We need the forearm cuff of a wrist-driven hand prosthesis, 40 a year. It holds a forearm 64 x 55 mm, inside 3 mm foam, with two 25 x 1.5 mm straps. Measure heights from its foot, radii and angles from the axis of its back.

- A 2.5 mm metal yoke lies inside the back, at outer radius 44.3. Its 38 mm wide tail ends at height 67 and thrusts downward. M3 screws sit at 99 and 89 (0°) and 74 (±17°).
- A cord adjuster enters from below, outside the yoke: an arc 7.4 thick, mean radius 50.8, ±17.5°, top at 52.5. Its five 5 mm sliders rise to 68.
- A plug of the same arc, 4.8 tall from height 16.5, snaps in with a 0.6 mm outer barb.
- Five 0.8 mm cords leave at height 107, radius 53, turning toward the hand and fanning out.

The cords pull 94 N in use and 248 N in proof. It is worn all day and sweated on.

The cuff is one PETG print, made upright on its foot; at 40 a year a mould wouldn't pay. The oval bore is 72 x 63 mm, which leaves 66 mm across inside the foam and 58 mm from the back's foam to the straps. It is open on the palm side beyond about 119° from the back, a gap of 46 mm, where the straps close it; they pass through 27 x 3 mm slots near the edges.

The wall tapers from 2.6 mm at the foot to 1.8 mm at the peak, and 17 openings a side lighten it. A rib on the back houses the adjuster. A shoulder at 52.5 mm stops the adjuster, so the cords' pull seats it.

Inside, a rim 1.8 mm high runs below and beside the yoke's tail and takes its thrust, so the screws only hold it in. They go into heat-set inserts in 4 mm holes. The cords leave through a bell mouth of 6 mm radius, so they don't bend over a sharp edge.

CAD program (build123d, mm):

```python
"""Cuff, with its foot at z = 0 and its back toward -y. The origin is the middle of the oval bore; the axis of the back lies at y = BACK_CENTRE, 12.7 mm toward the palm side.
Angles on the oval tell how far the wall has turned from the middle of the back."""

import math
from build123d import *

GLUE = 0.1
PLAY = 0.3
INSERT_D = 4
INSERT_HOLE = 6.5
DISC_T = 3
BACK_R, SIDE_R, BACK_ARC = 44.3, 30.3, 25
CUFF_H, CUFF_ARC = 83, 146  # open on the palm side
WALL_FOOT, WALL_PEAK = 2.6, 1.8
PEAK_H, PEAK_FOOT, PEAK_TOP, MOUTH_H = 109, 23, 9.5, 107.3
RIB_Y, RIB_START = -43.5, 16.5
RIB_SECTION = [(24.5, -25.8), (20.6, -32, 8), (16.3, RIB_Y, 7)]
RIB_NECK = [(27, 72.5), (19.5, 76.5), (12.3, 82), (9.8, 89), (11, 99), (7.5, 110)]
WINDOW = [(7.5, 6, 1.5), (9, 15.3, 5), (27.5, 15.3, 2), (28, 6, 3)]
OPENINGS = [
    [(43, 75), (48, 79), (64, 78.7), (65, 69.5)],
    [(42, 70.7), (62, 65.5), (43, 56)],
    [(46, 52), (69, 61.5), (73, 54), (58, 40.5)],
    [(34, 44), (45, 46.7), (55, 37.5), (45, 30.3), (38, 31.3)],
    [(41, 21.5), (54, 30), (67, 28), (55, 17.5)],
    [(34, 16), (58, 13.7), (37, 8.5)],
    [(70, 69.7), (69.5, 79), (84, 79), (90, 74)],
    [(75, 58), (72, 66.5), (89, 70.5), (96, 62), (82, 55)],
    [(61, 34), (74, 47.5), (88, 42), (84, 31)],
    [(64, 21), (74, 28), (93, 26), (82, 20.3)],
    [(63, 7.8), (64, 15), (92, 17.7), (95, 7.5)],
    [(79, 50.3), (93, 44.5), (110, 50), (100, 58.7)],
    [(90, 79), (101, 65), (120, 69), (120, 75), (104, 79)],
    [(103, 61.5), (120, 65.3), (120, 49)],
    [(93, 41.3), (89, 30.3), (104, 26), (120, 33), (120, 43), (110, 46.5)],
    [(97, 20.5), (100, 7.5), (120, 7.5), (120, 29)],
]
STRAP_ARC = 131
STRAP_AT = (24, 61)
SLOT_L, SLOT_W = 27, 3  # for 25 mm tape
TENSION_R = 50.8
BLOCK_AT = 24.5
BLOCK_H = 28
BLOCK_T = 7.4
BLOCK_ARC = 17.5
PLUG_H = 4.8
BARB = 0.6
BARB_AT = 2.4
BARB_ARC = 5
SLIDER = 5
SLIDER_WAY = (TENSION_R, SLIDER + 2 * PLAY, 16.4)
NECK_R, NECK_T, NECK_ARC, NECK_FROM, NECK_TO = 53, 2.4, 9.6, 68, 80
THROAT_ARC = 3.6
BELL_R = 6
BELL_ARC = 54
YOKE_T = 2.5
YOKE_HEEL = 70  # height from DISC_T below the cuff's foot
TAIL_W = 38
YOKE_SCREWS = [(0, 102), (0, 92), (-17, 77), (17, 77)]  # angle from the cuff's back, and height from DISC_T below its foot
POCKET_WALL, POCKET_H = 2.5, 1.8
FAR = 80
BOTTOM = (Align.CENTER, Align.CENTER, Align.MIN)
TOP = (Align.CENTER, Align.CENTER, Align.MAX)
CUFF = Pos(0, 0, DISC_T)


def sin(angle):
    return math.sin(math.radians(angle))


def cos(angle):
    return math.cos(math.radians(angle))


def tan(angle):
    return math.tan(math.radians(angle))


def outline(corners, radius=0):
    """A polygon; a corner's third number is its radius."""
    with BuildSketch() as sketch:
        Polygon(*[c[:2] for c in corners], align=None)
        for c in corners:
            if r := c[2] if len(c) > 2 else radius:
                fillet(sketch.vertices().sort_by_distance((*c[:2], 0))[0], r)
    return sketch.sketch


def both_sides(half):
    return [*half, *[(-c[0], *c[1:]) for c in reversed(half)]]


BACK_CENTRE = (BACK_R - SIDE_R) * cos(BACK_ARC)
SIDE_CENTRE = (BACK_R - SIDE_R) * sin(BACK_ARC)
BACK = Pos(0, BACK_CENTRE, 0)
TAIL_ARC, POCKET_ARC = (math.degrees((TAIL_W / 2 + more) / (BACK_R - YOKE_T / 2)) for more in (GLUE, GLUE + POCKET_WALL))
POCKET_FLOOR = YOKE_HEEL - DISC_T
POCKET_FOOT = POCKET_FLOOR - POCKET_WALL - POCKET_H / 2


def arc_of(angle):
    """Centre and radius of the bore's arc at that angle."""
    angle -= 360 * (angle > 180)
    if BACK_ARC < abs(angle) < 180 - BACK_ARC:
        return math.copysign(SIDE_CENTRE, angle), 0, SIDE_R
    return 0, math.copysign(BACK_CENTRE, 90 - abs(angle)), BACK_R


def oval(angle, out=0):
    x, y, r = arc_of(angle)
    return x + (r + out) * sin(angle), y - (r + out) * cos(angle)


def oval_band(inner, outer, arc):
    """The strip between two offsets of the bore, out to that angle on each side."""
    breaks = [-arc, -BACK_ARC, BACK_ARC, arc]
    with BuildSketch() as sketch:
        with BuildLine():
            for out in (inner, outer):
                for a, b in zip(breaks, breaks[1:]):
                    ThreePointArc(oval(a, out), oval((a + b) / 2, out), oval(b, out))
            for a in (-arc, arc):
                Line(oval(a, inner), oval(a, outer))
        make_face()
    return sketch.sketch


def rib_way(radius, thickness, arc):
    """A section of the way inside the rib, concentric with the cuff's back."""
    with BuildSketch() as sketch:
        with BuildLine():
            ends = [CenterArc((0, BACK_CENTRE), radius + side * thickness / 2, -90 - arc, 2 * arc) for side in (-1, 1)]
            for t in (0, 1):
                Line(ends[0] @ t, ends[1] @ t)
        make_face()
    return sketch.sketch


def opening(corners, side):
    """A radial opening through the cuff's wall, from corners of (angle, height)."""
    middle = side * (min(c[0] for c in corners) + max(c[0] for c in corners)) / 2
    x, y, r = arc_of(middle)
    with BuildPart() as part:
        for reach in (r - 2, r + 5):
            with BuildSketch(Plane((x, y, 0), (cos(middle), sin(middle), 0), (sin(middle), -cos(middle), 0)).offset(reach)):
                add(outline([(reach * tan(side * c[0] - middle), *c[1:]) for c in corners], 1.1))
        loft(ruled=True)
    return part.part


def on_bore(angle, z):
    """A place on the bore behind the rib, with its z toward the arm."""
    return BACK * Rot(0, 0, angle) * Pos(0, -BACK_R, z) * Rot(-90, 0, 0)


def yoke_pocket():
    with BuildPart() as pocket:
        for z, high in ((POCKET_FOOT, -0.2), (POCKET_FOOT + POCKET_H + 0.2, POCKET_H), (CUFF_H - 1, POCKET_H)):
            with BuildSketch(Plane.XY.offset(z)):
                add(rib_way(BACK_R + (1 - high) / 2, 1 + high, POCKET_ARC))
        loft(ruled=True)
        with Locations((0, 0, POCKET_FLOOR)):
            Box(2 * BACK_R * sin(TAIL_ARC), 2 * FAR, FAR, align=BOTTOM, mode=Mode.SUBTRACT)
    return pocket.part


def cuff_rib():
    with BuildPart() as rib:
        with BuildSketch(Plane.XY.offset(RIB_START)):
            add(outline(both_sides(RIB_SECTION)))
        extrude(amount=MOUTH_H - RIB_START)
        # Toward the peak the rib narrows to a neck with bevelled edges
        for y, inset in ((-20, -1), (RIB_Y + 1.3, 0), (RIB_Y - 0.7, 1.6)):
            with BuildSketch(Plane.XZ.offset(-y)):
                with BuildLine():
                    neck = Spline(*[(x - inset, z - inset / 2) for x, z in RIB_NECK])
                    Polyline(neck @ 1, (0, (neck @ 1).Y), (0, 0), ((neck @ 0).X + 4, 0), neck @ 0)
                make_face()
                mirror(about=Plane.YZ)
        loft(ruled=True, mode=Mode.INTERSECT)
        with BuildSketch(Plane.YZ):
            add(outline([(0, RIB_START - 1), (RIB_Y + 1.8, RIB_START - 1), (RIB_Y - 1, RIB_START + 1.8), (RIB_Y - 1, MOUTH_H - 2), (RIB_Y + 2, MOUTH_H + 1), (0, MOUTH_H + 1)]))
        extrude(amount=FAR, both=True, mode=Mode.INTERSECT)
        extrude(oval_band(-8, 0.5, 90), amount=PEAK_H, dir=(0, 0, 1), mode=Mode.SUBTRACT)
    return rib.part


def bell(angle):
    """Height and section of the cords' way where its mouth has turned so far toward the hand and to both sides."""
    flare = BELL_R * (1 - cos(angle))
    return MOUTH_H - BELL_R * (sin(BELL_ARC) - sin(angle)), (NECK_R - flare / 2, NECK_T + flare, THROAT_ARC + math.degrees(flare / NECK_R))


with BuildPart() as cuff:
    for z, wall in ((0, WALL_FOOT), (PEAK_H, WALL_PEAK)):
        with BuildSketch(Plane.XY.offset(z)):
            add(oval_band(0, wall, CUFF_ARC))
    loft(ruled=True)
    # The peak, with a horn at each side of the cords' mouth
    with BuildSketch(Plane.XZ):
        add(outline(both_sides([(45, -1), (45, CUFF_H), (PEAK_FOOT, CUFF_H, 6), (PEAK_TOP - 0.5, PEAK_H + 0.3, 1), (PEAK_TOP - 3, MOUTH_H)])))
    extrude(amount=FAR, both=True, mode=Mode.INTERSECT)
    with Locations((0, 0, CUFF_H)):
        Box(2 * FAR, FAR, FAR, align=(Align.CENTER, Align.MIN, Align.MIN), mode=Mode.SUBTRACT)
    add(cuff_rib())
    add([opening(corners, side) for corners in (WINDOW, *OPENINGS) for side in (1, -1)], mode=Mode.SUBTRACT)
    # Strap slots
    for angle in (STRAP_ARC, -STRAP_ARC):
        with BuildSketch(Plane((*oval(angle), 0), (cos(angle), sin(angle), 0), (sin(angle), -cos(angle), 0))):
            with Locations(*[(0, z) for z in STRAP_AT]):
                RectangleRounded(SLOT_W, SLOT_L, 0.8)
        extrude(amount=5, both=True, mode=Mode.SUBTRACT)
    # The block's seat with its shoulder, the sliders' chamber and the cords' way to the mouth
    with BuildSketch(Plane.XY.offset(RIB_START)):
        add(rib_way(TENSION_R, BLOCK_T + PLAY, BLOCK_ARC + 0.2))
    extrude(amount=BLOCK_AT + BLOCK_H - RIB_START, mode=Mode.SUBTRACT)
    with BuildSketch(Plane.XY.offset(RIB_START + BARB_AT - GLUE)):
        add(rib_way(TENSION_R + BLOCK_T / 2, 2 * BARB + 0.2, BARB_ARC + 0.5))
    extrude(amount=PLUG_H - BARB_AT + 2 * GLUE, mode=Mode.SUBTRACT)
    neck = [(BLOCK_AT + BLOCK_H, SLIDER_WAY), (NECK_FROM, SLIDER_WAY), (NECK_TO, (NECK_R, NECK_T, NECK_ARC)), bell(0)]
    mouth = [bell(BELL_ARC * k / 5) for k in range(6)]
    for ways in (neck, mouth):
        for z, way in ways:
            with BuildSketch(Plane.XY.offset(z)):
                add(rib_way(*way))
        loft(ruled=ways is neck, mode=Mode.SUBTRACT)
    # A pocket that keys the yoke's tail and takes the cords' thrust, and the yoke's inserts
    add(yoke_pocket())
    with Locations(*[CUFF.inverse() * on_bore(*spot) * Pos(0, 0, 1) for spot in YOKE_SCREWS]):
        Cylinder(INSERT_D / 2, INSERT_HOLE + 1, align=TOP, mode=Mode.SUBTRACT)

result = cuff.part
```
